What it does: ties the two cheeks of a sliding wheel fork together and takes the push of the track-tensioning rod.

Datum: the rod's shoulder plane, at the height of the wheel's axle, midway between the cheeks.

- Cheeks: inner faces 55.5 mm to each side, tails 45 mm high and centred on axle height. Each has two 9 mm holes, countersunk outside, 8 mm ahead of the datum and 12 mm above and below it.
- Rod: axis 15 mm above the datum, 25 mm shoulder, then a spigot of 22.06 mm by 16 mm.
- Wheel: 105 mm radius, centred 124 mm ahead, so its rim comes back to 19 mm from the datum.
- Room above: 55 mm.
- Load: 3 kN forward from the rod, at peak track pull.
- Mud and water; moves only when the track is adjusted.
- 20 pieces a year.

The wheel's rim leaves 19 mm of depth. A bar 16 mm thick fills most of that, keeps 3 mm clear and matches the rod's spigot.

As a beam loaded in the middle, the bar is weakest at the rod's bore. A height of 55 mm leaves 33 mm of steel there: 3,000 × 111 / 4 over 33 × 16² / 6 gives 59 MPa, about a quarter of S235's yield. The extra height also surrounds the bore, which lies 15 mm above the axle.

It is sawn from flat bar and its ends are milled square to 111 mm, as they set the cheeks' distance and direction: a slope of 0.1 mm across a 16 mm end would put a cheek 0.7 mm off at the axle. The bore is reamed to 22 mm for a 0.06 mm press.

Each end has two M8 threads 15 mm deep, 24 mm apart, to suit the cheeks' countersunk holes. They end well short of the bore. Powder coating covers the rest.

The model, in build123d:

```python
"""Crosshead. Joins the cheeks and takes the push rod. x = 0 is halfway through the bar, 8 mm ahead of the datum; z = 0 is on the ground, 130 mm below the datum"""

from build123d import *

PITCH = {3: 0.5, 4: 0.7, 5: 0.8, 6: 1.0, 8: 1.25, 10: 1.5, 12: 1.75, 16: 2.0}
TRACK_T = 25
WHEEL_R = 105
AXLE_Z = WHEEL_R + TRACK_T
THICK_T = 8
BEAM_HALF = 64  # half the inside width of the chassis beam in which the fork slides
SLIDE_PLAY = 0.5
FORK_HALF = BEAM_HALF - SLIDE_PLAY - THICK_T
TENSION_Z = 145
CROSSHEAD_X, CROSSHEAD_T, CROSSHEAD_Z, CROSSHEAD_SCREWS = 245, 16, (108, 163), 24
ROD_SPIGOT = 22
LOW = (Align.CENTER, Align.CENTER, Align.MIN)
HIGH = (Align.CENTER, Align.CENTER, Align.MAX)
AHEAD = (1, 0, 0)


def half_section(*points):
    """The section of a round piece through points (diameter, z) or (diameter, z, chamfer)."""
    with BuildSketch(Plane.XZ) as shape:
        Polygon(*[(p[0] / 2, p[1]) for p in points], align=None)
        for d, z, *size in points:
            if size:
                chamfer(shape.vertices().sort_by_distance((d / 2, z, 0))[0], size[0])
    return shape.sketch


def facing(at, way, x=None):
    """The place whose z axis points that way."""
    return Plane(at, z_dir=way, x_dir=x or (AHEAD if abs(way[0]) < 0.5 else (0, 1, 0))).location


def drilled(d, depth, places):
    """Flat-ended holes, from each place against its z axis."""
    with Locations(*places):
        Cylinder(d / 2, depth, align=HIGH, mode=Mode.SUBTRACT)


def tap_drill_depth(m, depth):
    return depth + 3 * PITCH[m]


def tapped(m, depth, places):
    """Blind metric threads, from each place against its z axis, with the tap drill's run-on and point."""
    core, end = m - PITCH[m], tap_drill_depth(m, depth)
    section = half_section((0, 0), (m, 0), (m, -depth), (core, -depth), (core, -end), (0, -end - 0.3 * core))
    with Locations(*places):
        add(Solid.revolve(section.face(), 360, Axis.Z), mode=Mode.SUBTRACT)


CHEEK_SCREWS = [(CROSSHEAD_X + CROSSHEAD_T / 2, AXLE_Z + s * CROSSHEAD_SCREWS / 2) for s in (-1, 1)]
CROSSHEAD_THREAD = 15

with BuildPart() as bar:
    with Locations((0, 0, CROSSHEAD_Z[0])):
        Box(CROSSHEAD_T, 2 * FORK_HALF, CROSSHEAD_Z[1] - CROSSHEAD_Z[0], align=LOW)
    drilled(ROD_SPIGOT, CROSSHEAD_T, [facing((CROSSHEAD_T / 2, 0, TENSION_Z), AHEAD)])
    tapped(8, CROSSHEAD_THREAD, [facing((0, s * FORK_HALF, z), (0, s, 0)) for s in (-1, 1) for _, z in CHEEK_SCREWS])

result = bar.part
```
